- Back half of a toy robot's trunk; 50,000 a year. Holds cells, gearbox and speaker; must survive falls.
- Datum, mm: x from the middle, y back from the seam, z above the floor.
- Front half: bosses with 5 mm spigots, 1.2 proud, at (x ±42.5, z 262) and (±33, 318). Pelvis tabs, y −2 to 2, clamp at (±38, 222); the pelvis's waist, 54 wide and 44 deep about the z axis, passes through the trunk's floor.
- Four AA cells along x, at y 28.6, z 228, 242.7, 257.4 and 272.1, alternating. Contact strips, 0.4 thick, back onto x ±28.6; plus tips reach ±27.1. A reversed cell must not touch them. Two solder tails, 4 wide, pass through the bay's floor at the −x end, z 228 and 272.1.
- Cell door: y 36.2 to 38, x ±34, z 218.7 to 282.5; hooks at x −34, z 234 and 276; M2.5 brass insert at (33, 250).
- Gearbox lugs with 4.7 slots rest on y 2 at (23, 232), (23, 257), (−8, 248).
- Speaker: 36 diameter, rim at y 34, z 302.
- Neck post: journal 26 diameter on the z axis, and two keys, 4 wide, that reach x ±15.3 and must stop after 26° each way. Shoulder shafts 10 diameter at z 299.

Everything mates from the front or the back, so one ABS moulding pulled along y can carry it all, with a general wall of 2 mm. The cell bay's floor lies at y 21.2, and 1.2 mm ribs cradle the cells.

Each plus end has a window 6.4 mm wide. The cell's nub passes through to the contact. A reversed cell's flat end stops on the shoulders, 0.5 mm short.

The four wells for the front half's screws open to the rear, with floors 3 mm from the seam and sockets that take the front's spigots. Three 4.4 mm spigots locate the gearbox in its slots before its screws go in.

The speaker sits in a ring behind 19 holes of 2.2 mm. Half-round seats in the seam close round neck and shoulder shafts, so these are laid in, not threaded through. Two pockets beside the bay take the door's hooks.

The part in build123d (millimetres):

```python
"""Torso back."""

import math
from functools import cache
from build123d import *

sides = (1, -1)
wall = 2
draft, pin_draft, end_draft = 1, 0.6, 2
gap = 0.15  # a side, between mouldings that fit or run
shoulder_z = 299
neck_turn = 26
pilot_d = 2.05
clear_d = 2.9
boss_d, spigot_d, spigot_length = 5.8, 5, 1.2
well_d, well_bore, well_floor = 8.6, 5.8, 3


def spot(axis, at, height):
    a, b = at[:2]
    return Vector({"x": (height, a, b), "y": (a, height, b), "z": (a, b, height)}[axis])


def lean(length, degrees=draft):
    return abs(length) * math.tan(math.radians(degrees))


def polar(radius, degrees, centre=(0, 0)):
    return centre[0] + radius * math.cos(math.radians(degrees)), centre[1] + radius * math.sin(math.radians(degrees))


def rect(a0, a1, b0, b1, r=0):
    return [(a0, b0, r), (a1, b0, r), (a1, b1, r), (a0, b1, r)]


def both(half):
    """An outline and its mirror image about the first coordinate's zero."""
    return [*half, *((-p[0], *p[1:]) for p in half[::-1] if p[0])]


def inset(corners, by):
    """The outline with each side moved inward."""
    pts = [Vector(*p[:2]) for p in corners]
    turn = math.copysign(1, sum(p.cross(q).Z for p, q in zip(pts, pts[1:] + pts[:1])))
    out = []
    for k, p in enumerate(pts):
        m, n = (Vector(0, 0, turn).cross(d).normalized() for d in (p - pts[k - 1], pts[(k + 1) % len(pts)] - p))
        q, r = p + (m + n) * (by / (1 + m.dot(n))), (*corners[k], 0)[2]
        out.append((q.X, q.Y, r and max(r - by * math.copysign(1, turn * m.cross(n).Z), 0.6)))
    return out


def outline(corners):
    """A closed wire through corners (a, b) or (a, b, radius)."""
    pts, bends = [Vector(*p[:2]) for p in corners], []
    for k, p in enumerate(pts):
        r, u, v = (*corners[k], 0)[2], (pts[k - 1] - p).normalized(), (pts[(k + 1) % len(pts)] - p).normalized()
        half = math.radians(u.get_angle(v)) / 2
        bends.append([p + u * (r / math.tan(half)), p + (u + v).normalized() * (r / math.sin(half) - r), p + v * (r / math.tan(half))] if r else [p])
    edges = []
    for bend, after in zip(bends, bends[1:] + bends[:1]):
        if len(bend) == 3:
            edges.append(Edge.make_three_point_arc(*bend))
        if (after[0] - bend[-1]).length > 1e-6:
            edges.append(Edge.make_line(bend[-1], after[0]))
    return Wire(edges)


def slab(axis, corners, root, tip, taper=draft):
    """An outline at height root, extruded to tip and narrowing on the way."""
    plane = Plane(spot(axis, (0, 0), root), spot(axis, (1, 0), 0), spot(axis, (0, 0), tip - root))
    flip = round(plane.y_dir.dot(spot(axis, (0, 1), 0)))
    corners = [(p[0], flip * p[1], *p[2:]) for p in corners]
    if sum(p[0] * q[1] - p[1] * q[0] for p, q in zip(corners, corners[1:] + corners[:1])) < 0:
        corners.reverse()
    face, way = Face(outline(corners)), Vector(0, 0, abs(tip - root))
    return plane.location * (Solid.extrude_taper(face, way, taper) if taper else Solid.extrude(face, way))


def block(x0, x1, y0, y1, z0, z1):
    return slab("z", rect(x0, x1, y0, y1), z0, z1, 0)


def turned(axis, at, profile):
    """A profile of (radius, height) revolved; one that doesn't start on the axis is a ring."""
    points = [spot(axis, polar(r, 37, at), h) for r, h in profile]
    return Solid.revolve(Face(Wire.make_polygon(points)), 360, Axis(spot(axis, at, 0), spot(axis, (0, 0), 1)))


def peg(axis, at, d, root, tip, taper=pin_draft):
    """A boss, pin or hole of diameter d at its tip, wider toward its root."""
    return turned(axis, at, [(0, root), (d / 2 + lean(tip - root, taper), root), (d / 2, tip), (0, tip)])


def even(rows, count):
    """Rows of numbers at even steps of the first, on curves that pass through the given ones and never overshoot."""
    steps = [b[0] - a[0] for a, b in zip(rows, rows[1:])]
    rates = [[(v - u) / h for u, v in zip(a, b)] for a, b, h in zip(rows, rows[1:], steps)]
    slopes = [rates[0], *([2 * p * q / (p + q) if p * q > 0 else 0 for p, q in zip(a, b)] for a, b in zip(rates, rates[1:])), rates[-1]]
    out = []
    for i in range(count):
        s, k = i * sum(steps) / (count - 1), 0
        while k < len(steps) - 1 and s > steps[k]:
            s, k = s - steps[k], k + 1
        t, h = s / steps[k], steps[k]
        out.append([(1 + 2 * t) * (1 - t) ** 2 * a + t * (1 - t) ** 2 * h * p + t * t * (3 - 2 * t) * b + t * t * (t - 1) * h * q for a, b, p, q in zip(rows[k], rows[k + 1], slopes[k], slopes[k + 1])])
    return out


def lofted(sections, axes, side, creases, ruled):
    """Lofts sections (station, tilt, points). The points (across, up from the seam) guide a curve that has corners at "creases".
    axes names the directions across, up and along; tilt slopes a section for draft."""
    wires = []
    for station, tilt, points in sections:
        pts = [Vector([dict(zip(axes, (u, side * v, station + v * math.tan(math.radians(tilt)))))[a] for a in "xyz"]) for u, v in points]
        cuts, edges = [0, *creases, len(pts) - 1], []
        for run in (pts[a:b + 1] for a, b in zip(cuts, cuts[1:])):
            edges.append(Edge.make_line(*run) if len(run) == 2 else Edge.make_bspline(run, [0, 0, *range(len(run) - 1), len(run) - 2, len(run) - 2], 2))
        wires.append(Wire([*edges, Edge.make_line(pts[-1], pts[0])]))
    return Solid.make_loft(wires, ruled)


def hull(rows, t, axes, side, creases=(), smooth=0, tilt=(end_draft, end_draft), ends=(1, 1)):
    """Half a body through rows (station, points), set in by the thickness t all round. smooth: the number of sections of a flowing loft; ends: how many t each end is set in."""
    flat = [[w, *(c for p in points for c in p)] for w, points in rows]
    flat = even(flat, smooth) if smooth else flat
    for k, near, way in ((0, 1, ends[0]), (-1, -2, -ends[1])):
        flat[k] = [a + (b - a) * way * t / (flat[near][0] - flat[k][0]) for a, b in zip(flat[k], flat[near])]
    rows = [(r[0], [Vector(u, v) for u, v in zip(r[1::2], r[2::2])]) for r in flat]
    sections = []
    for k, (w, pts) in enumerate(rows):
        turn, sides = math.copysign(1, pts[0].X - pts[-1].X), []
        for j in range(len(pts) - 1):
            n = Vector(0, 0, turn).cross(pts[j + 1] - pts[j]).normalized()
            slopes = [n.dot(q[j] + q[j + 1] - pts[j] - pts[j + 1]) / (2 * (x - w)) for x, q in rows[max(k - 1, 0):k + 2] if x != w]
            sides.append((n, t * sum(math.hypot(1, s) for s in slopes) / len(slopes)))
        seam, points = (Vector(0, 1), -abs(t) / 2), []
        for p, (m, a), (n, b) in zip(pts, [seam, *sides], [*sides, seam]):
            cross = m.cross(n).Z
            q = p + (Vector(a * n.Y - b * m.Y, b * m.X - a * n.X) / cross if abs(cross) > 0.5 else (m * a + n * b) / (1 + m.dot(n)))
            points.append((q.X, q.Y))
        sections.append((w, tilt[0] * (k == 0) - tilt[1] * (k == len(rows) - 1), points))
    return lofted(sections, axes, side, creases, not smooth)


def rod(axis, at, d, start, end):
    return peg(axis, at, d, start, end, 0)


def paired(places):
    return [(s * p[0], *p[1:]) for p in places for s in sides]


def bosses(axis, places, side, tip=-2, d=boss_d):
    return [peg(axis, p, d, side * 50, side * tip) for p in places]


def pilot(axis, at, mouth, floor):
    """A drafted hole for a screw; it has its nominal size 5 mm in."""
    return peg(axis, at, pilot_d - 2 * lean(abs(floor - mouth) - 5, pin_draft), mouth, floor)


def pilots(axis, places, side, mouth=-2):
    return [pilot(axis, p, side * mouth, side * p[2]) for p in places]


def wells(axis, places, side, seat=0):
    socket, bore, floor = spigot_d / 2 + gap, well_bore / 2, well_floor + seat
    profile = [(0, -2), (socket, -2), (socket, spigot_length + seat), (clear_d / 2, spigot_length + seat), (clear_d / 2, floor), (bore, floor), (bore + lean(50, pin_draft), 50), (0, 50)]
    return [turned(axis, p, [(r, side * h) for r, h in profile]) for p in places]


neck_journal_r = 13
neck_key = 4


def neck_stops():
    """Notches beside the torso's neck hole, in which the post's keys run."""
    root = polar(neck_key / 2, neck_turn + 90)
    tip = polar(20, neck_turn, root)
    return [slab("z", [(s * x, k * y) for k, (x, y) in ((1, root), (1, tip), (-1, tip), (-1, root))], 321, 330, 0) & rod("z", (0, 0), 31.3, 321, 330) for s in sides]


torso_top, torso_bottom, back_y = 326.5, 212.5, 38
chest_rows = {-1: [(230, [(47, 0), (45.5, 36)]), (271, [(51, 0), (50, 36)]), (318, [(51, 0), (50, 36)]), (torso_top, [(48.5, 0), (47.3, 36)])],
              1: [(216, [(46, 0), (45, 14), (37, back_y)]), (271, [(51, 0), (50, 14), (38, back_y)]), (318, [(51, 0), (50, 18), (38, back_y)]), (torso_top, [(48.5, 0), (47.5, 18), (37, back_y)])]}
belly_rows = {-1: [(torso_bottom, [(46, 0), (45, 16), (37.5, 28), (18, 38)]), (219, [(51, 0), (49.5, 18), (41, 34), (20, 43)]), (234, [(52.5, 0), (51, 19), (43.5, 38.5), (22, 46)]), (275, [(54.2, 0), (53.3, 19), (45, 38.5), (22, 46)])],
              1: [(torso_bottom, [(46, 0), (45, 12), (33, 30)]), (219, [(51, 0), (50, 14), (38, 35)]), (234, [(52.5, 0), (51.5, 15), (39.5, 35)]), (275, [(54.2, 0), (53.3, 16), (40.5, 35)])]}
belly_top = {-1: [(-60, 225), (-40, 237), (-33, 238), (-10, 270.5), (5, 271.5)], 1: [(60, 246), (12, 267), (-5, 273)]}
deck_low_y, deck_high_y = -31, -20
deck_line = [(-60, 237), (deck_low_y, 238.3), (deck_low_y, 274), (deck_high_y, 296), (deck_high_y, 345)]
wing_rows = [(42, [(303, 0), (304, 16), (318, 20), (325.3, 19), (326, 0)]), (53, [(309.7, 0), (310.7, 15), (319, 18.5), (325.3, 17), (326, 0)]), (65, [(321.2, 0), (321.5, 8), (322.5, 9), (323.7, 8), (324.1, 0)])]
fin_rows = {-1: [(320, [(44, 0), (43, 17.5), (24.5, 17.5), (23.5, 0)]), (329.5, [(38.5, 0), (37, 12.5), (29.8, 12.5), (29, 0)]), (333, [(36.5, 0), (36.2, 5), (31.3, 5), (31, 0)])], 1: [(319, [(44.5, 0), (43, 35), (24.5, 35), (23, 0)]), (333, [(36.5, 0), (35.8, 20), (31.7, 20), (31, 0)])]}
collar_r, collar_x, shoulder_shaft_d = 11.5, 54.2, 10
torso_screws = paired([(42.5, 262, 20), (33, 318, 17)])
waist_screws = paired([(38, 222, 22)])  # they also clamp the pelvis
gearbox_screws, lug_spigot_d = [(23, 232, 17), (23, 257, 17), (-8, 248, 17)], 4.4
cell_pitch = 14.7
cell_y = 28.6
cell_z = [228 + k * cell_pitch for k in range(4)]
bay_floor, bay_half, door_y, cell_rib_gap = 21.2, 26.5, 36.2, 2.8
bay_outline = rect(-bay_half, bay_half, cell_z[0] - 7.6, cell_z[3] + 7.6, 1)
contact_x = 28.6
contact_thickness = 0.4
contact_width = 11
contact_places = [(1, (cell_z[0] + cell_z[1]) / 2, 2), (1, (cell_z[2] + cell_z[3]) / 2, 2), (-1, (cell_z[1] + cell_z[2]) / 2, 2), (-1, cell_z[0], 1), (-1, cell_z[3], 1)]  # end, height, cells
cell_ways = [(-1) ** k for k in range(4)]
plus_window = 6.4
minus_window = 8.4
plate_x = contact_x - contact_thickness
tail_width = 4
door_outline = both([(30, 218.7, 1.5), (34, 229, 2), (34, 282.5, 1.5)])
door_screw = (33, sum(cell_z) / 4)
door_tabs = (234, 276)
door_cup_d = 6.8
door_cup_y = 34.6
door_thread_d = 2.5
door_waist = 6
insert_length = 4
insert_y = door_y - door_waist + 0.2
speaker_d, speaker_z, speaker_height, speaker_y = 36, 302, 5.5, 34
speaker_screws = [(*polar(23, a, (0, speaker_z)), 36.5) for a in (15, 195)]
speaker_holes = [(0, speaker_z)] + [polar(r, 360 * k / n, (0, speaker_z)) for r, n in ((6, 6), (12, 12)) for k in range(n)]


def wide(rows):
    return [(z, both(points)) for z, points in rows]


def deck_room(t):
    """All that lies ahead of the deck on which the chest's covers sit."""
    return slab("x", inset([*deck_line, (-60, 345)], -t), -70, 70, 0)


def bay_form(t):
    """The cell bay and its door's recess, grown by t."""
    x, z0, z1 = contact_x + t * 0.8 + 0.2, bay_outline[0][1] - t * 0.8, bay_outline[2][1] + t * 0.8
    return [slab("y", rect(-x, x, z0, z1, 1.5), 40, bay_floor - t * 0.9, pin_draft), slab("y", inset(door_outline, -t * 0.8 - gap), 41, door_y - t * 0.8)]


@cache
def torso_form(t, side):
    with BuildPart() as form:
        add(hull(wide(belly_rows[side]), t, "xyz", side, (1, 2, 5, 6) if side < 0 else (1, 2, 3, 4)))
        add(slab("x", inset([*belly_top[side], (belly_top[side][-1][0], 200), (belly_top[side][0][0], 200)], t), -70, 70, 0), mode=Mode.INTERSECT)
        add(hull(wide(chest_rows[side]), t, "xyz", side, range(1, 2 * len(chest_rows[side][0][1]) - 1), tilt=(end_draft, 4)))
        fin = hull(fin_rows[side], t, "xyz", side, (1, 2), tilt=(0, 5), ends=(0, 1.5))
        wing = hull(wing_rows, t, "zyx", side, (2,), smooth=6, tilt=(0, 12), ends=(0, 1.6))
        collar = turned("x", (0, shoulder_z), [(0, 45), (collar_r - t, 45), (collar_r - t, collar_x - t - 0.6), (0, collar_x - t + 0.5)]) & block(40, 60, -side * t / 2, side * 20, 280, 320)
        for shape in (fin, wing, collar):
            add([shape, shape.mirror(Plane.YZ)])
        if side < 0:
            add(deck_room(t), mode=Mode.SUBTRACT)
    return form.part


def torso_notches():
    """Seats in the seam for neck, shoulder shafts and pelvis."""
    waist = [(x + gap, y + gap) for x, y in pelvis_rows[-1][1][1:]]
    return [rod("z", (0, 0), 2 * (neck_journal_r + gap), 321, 330).fuse(*neck_stops()), *(rod("x", (0, shoulder_z), shoulder_shaft_d + 2 * gap, s * 50, s * 56) for s in sides),
            slab("z", both([(0, -waist[1][1]), *((x, -y) for x, y in waist[::-1]), (pelvis_rows[-1][1][0][0] + gap, 0), *waist, (0, waist[1][1])]), 208, 217, 0)]


def cell_ribs(root, tip):
    """They cradle the cells, from the bay's floor and from the door."""
    return [slab("y", rect(-23, 23, z + cell_pitch / 2 - 0.6, z + cell_pitch / 2 + 0.6), root, tip) for z in cell_z[:-1]]


def bay_pocket():
    """The cells' room, with a window at each end of a cell and a slot for each contact, which narrows at its foot to hold the contact back."""
    rooms = [(rect(end * (plate_x - play), end * contact_x, z - half, z + half), floor) for end, z, cells in contact_places for half in [contact_half(cells) + 0.05]
             for play, floor in ((0.1, bay_floor), (0.6, bay_floor + 3))]
    rooms += [(rect(end * 25, end * (plate_x + 0.1), z - width / 2, z + width / 2), bay_floor) for z, way in zip(cell_z, cell_ways) for end, width in ((way, plus_window), (-way, minus_window))]
    bay, *slots = (slab("y", inset(room, -lean(40 - bay_floor, pin_draft)), 40, floor, pin_draft) for room, floor in ((bay_outline, bay_floor), *rooms))
    return [bay.cut(*cell_ribs(bay_floor - 1, cell_y - cell_rib_gap)), *slots]


def door_recess():
    cup, insert, floor = door_cup_d / 2 + 0.2, (door_thread_d + 1) / 2, insert_y - insert_length - 1.2
    seat = [(0, 40), (cup + 0.1, 40), (cup, door_cup_y), (insert + 0.3, door_cup_y), (insert + 0.2, insert_y + 0.3), (insert, insert_y), (insert, floor), (0, floor)]
    top = max(corner[1] for corner in door_outline)
    nail_notch = slab("y", rect(-4, 4, top - 2, top + 1.2, 1), 40, door_y)  # it also clears the door's gate mark
    return [slab("y", inset(door_outline, -gap - 0.1), 40, door_y), nail_notch, turned("y", door_screw, seat)]


def tab_slots():
    return [slab("z", [(-36, 34), (-30.5, 34), (-30.5, 36.4), (-34.1, 36.4), (-34.1, 36), (-36, 36)], z - 4.2, z + 4.2, 0) for z in door_tabs]


def contact_half(cells):
    return (contact_width + (cells - 1) * cell_pitch) / 2


pelvis_rows = [(171, [(19, 0), (18.5, 6), (10, 8)]), (176, [(27, 0), (26.5, 14), (14, 16)]), (186, [(27, 0), (26.4, 20), (14, 22)]), (217.9, [(27, 0), (26.4, 20), (14, 22)])]

with BuildPart() as part:
    add(torso_form(0, 1))
    standing = bosses("y", torso_screws, 1, d=well_d) + bosses("y", waist_screws, 1, wall, well_d) + bay_form(wall)
    standing += [peg("y", p, boss_d + 0.8, bay_floor, wall) for p in gearbox_screws] + [rod("y", p, lug_spigot_d, wall, 0.1) for p in gearbox_screws] + bosses("y", speaker_screws, 1, speaker_y - speaker_height)
    standing += [peg("y", door_screw, door_cup_d + 3.6, 40, door_cup_y - 1.6), peg("y", door_screw, 7.2, 40, insert_y - insert_length - 2.8)]
    standing.append(turned("y", (0, speaker_z), [(16.5, 40), (16.5, speaker_y), (speaker_d / 2 + gap, speaker_y), (speaker_d / 2 + 0.25, 32.5), (19.5, 32.5), (19.7, 40)]))
    add(torso_form(wall, 1).cut(*standing), mode=Mode.SUBTRACT)
    add([*door_recess(), *bay_pocket(), *tab_slots()], mode=Mode.SUBTRACT)
    add([block(-contact_x, -contact_x + 1, 18, 22, z - tail_width / 2 - 0.2, z + tail_width / 2 + 0.2) for _, z, cells in contact_places if cells == 1], mode=Mode.SUBTRACT)
    add(torso_notches() + wells("y", torso_screws, 1) + wells("y", waist_screws, 1, 1), mode=Mode.SUBTRACT)
    add(pilots("y", gearbox_screws, 1, 0) + pilots("y", speaker_screws, 1, 28), mode=Mode.SUBTRACT)
    add([rod("y", p, 2.2, 35.5, 39) for p in speaker_holes], mode=Mode.SUBTRACT)

result = part.part
```
